Small screws get dropped round a moving table, and some would land in the open end of its cable chain. Please design a guard for that end.

It is carried by a post with a flat top, 28 by 28. Datum: the middle of the post's inner edge, on its top; sizes are outward and rearward. M3 threads are at 14, 5 and 14, 11. Two air fittings, 10 across flats and 20 high, stand at 7 and 21, both 4 ahead of the middle.

The chain is 24 wide, centred 43 out, with its top 2.5 below the post's. Its end piece finishes 12 behind the middle, and the chain runs forward from there. Cover it to at least 50 ahead.

The guard must stand a 5 N push anywhere. Each machine has a left and a right one, mirrored; 600 in all a year.

If the guard is flat and its holes aren't countersunk, one part serves both sides: the left one is simply turned over. So it is a plain laser-cut sheet, tumbled and with no folds.

The main strip is 24 wide, as wide as the chain, and runs from 60 ahead to 24 behind. A tab 13 wide joins it to the post. The tab starts 2 behind the middle, just clear of the fittings' hexagons, and takes both M3 screws.

That tab is the weak point. A 5 N push at the front outer corner bends it with 135 N·mm and twists it with about 340 N·mm, which makes about 150 MPa in a 1 mm sheet. Stainless 304 stands that without yielding and needs no coating.

The part in OpenSCAD (millimetres):

```openscad
// Chain cover. Lies on the post and over the chain's moving end; the left one is turned over.
// z = 0 is the middle of the sheet's thickness, 0.5 above the post's top.

$fn = 96;
eps = 0.01;

CLEAR_3 = 3.4;
Y_APART = 370;
POST_X = 79;
POST_L = 28;
POST_W = 28;
CHAIN_COVER_Y = [-60, 24];
CHAIN_COVER_T = 1;
CHAIN_COVER_TAB = [9, 2];
CHAIN_COVER_SCREWS = [POST_W / 2, [5, 11]];
Y_CHAIN_W = 24;
Y_CHAIN_AT = [307, 152];
CORNER_R = 2;

middle = Y_CHAIN_AT[0] - Y_APART / 2 - POST_X;
inner = middle - Y_CHAIN_W / 2;
outer = middle + Y_CHAIN_W / 2;
front = CHAIN_COVER_Y[0];
rear = CHAIN_COVER_Y[1];
tab_x = CHAIN_COVER_TAB[0];
tab_y = CHAIN_COVER_TAB[1];

// Rounds inner and outer corners alike.
module rounded(r) {
    offset(r = r) offset(r = -2 * r) offset(delta = r) children();
}

module outline() {
    rounded(CORNER_R)
        polygon([
            [inner, front],
            [outer, front],
            [outer, rear],
            [inner, rear],
            [inner, POST_L / 2 + 1],
            [tab_x, POST_L / 2 + 1],
            [tab_x, tab_y],
            [inner, tab_y]
        ]);
}

module screw_holes() {
    for (y = CHAIN_COVER_SCREWS[1])
        translate([CHAIN_COVER_SCREWS[0], y, 0])
            cylinder(d = CLEAR_3, h = CHAIN_COVER_T + 2 * eps, center = true);
}

difference() {
    linear_extrude(height = CHAIN_COVER_T, center = true) outline();
    screw_holes();
}
```
